A toy robot's hammer swings through 132° on a 3 mm steel pin between two cheeks. This part covers the gear on the hammer's root and keeps the hammer off the near cheek. Measured from that cheek's inner face, the gear lies between 1.35 and 3.45 mm; it is 24.8 mm across its tips and has a 6.87 mm bore that runs on to the root's flat face at 4.05 mm. The cheek is round here, 11.3 mm in radius about the pin, but cut off flat 8.7 mm below it. A finger may push the hammer sideways with 15 N, 96 mm from the pin. The part turns with the hammer and shows from outside. Yearly need: 100,000.

It is a visible cover and a thrust washer in one, so I mould it in ABS as a plain round part: a 1 mm disc with a hub behind it.

The hub is 7 mm across and presses into the gear's bore until it meets the root. The 0.13 mm of grip is larger than the scatter of two moulded parts, so it needs no glue or screw. A 3.2 mm hole runs free on the pin.

The disc stands 0.2 mm off the cheek. It is 23.2 mm across, so a sideways push meets the cheek right out at its rim: 15 × 96 / 11.3 is about 127 N if the disc takes it alone. With the hammer upright and pushed away from this cheek, the disc meets it at the flat instead, and 15 × 96 / 8.7 is about 166 N. A thin disc would not carry that on its own, but its back is only 0.15 mm from the gear, which then supports it. The gate sits on the flat face, where the cheek hides it. But that face runs only 0.2 mm off the cheek, and the gate's stub can stand that high and rub. So the gate lies in a dimple, 1.2 mm across and 0.4 mm deep, over the hub at 2.7 mm from the axis; a stub of 0.2 mm then ends 0.2 mm below the face.

The model, in FreeCAD:

```python
"""Hub disc. Its hub is pressed into the hammer gear, up to the hammer's root.

z = 0 is the disc's flat face, 0.2 mm off the near cheek's inner face; z runs toward the root.
"""

import FreeCAD as App
import Part
from FreeCAD import Vector

PLAY = 0.2                        # running clearance
LEAD = 0.3                        # lead-in of bores, pins and spigots
PIVOT = 3.0
CHEEK_Y = 6.95
ROOT_T = 2.9
DISC_R = 11.6
DISC_T = 1.0
DISC_HUB = 7
GATE_D, GATE_DEEP, GATE_OUT = 1.2, 0.4, 2.7       # dimple that keeps the gate's stub off the cheek: across, deep, from the axis


def turned(section):
    """A half section of (radius, z), revolved."""
    points = [Vector(r, 0, z) for r, z in section]
    face = Part.Face(Part.makePolygon(points + points[:1]))
    return face.revolve(Vector(0, 0, 0), Vector(0, 0, 1), 360)


hole, hub = (PIVOT + PLAY) / 2, CHEEK_Y - PLAY - ROOT_T

result = turned([(hole + LEAD, 0), (DISC_R - LEAD, 0), (DISC_R, LEAD), (DISC_R, DISC_T), (DISC_HUB / 2 + LEAD, DISC_T),
                 (DISC_HUB / 2, DISC_T + LEAD), (DISC_HUB / 2, hub - LEAD), (DISC_HUB / 2 - LEAD, hub), (hole, hub), (hole, LEAD)])
result = result.cut(Part.makeCylinder(GATE_D / 2, 2 * GATE_DEEP, Vector(GATE_OUT, 0, -GATE_DEEP)))       # half of it lies in the disc

Part.show(result)
```
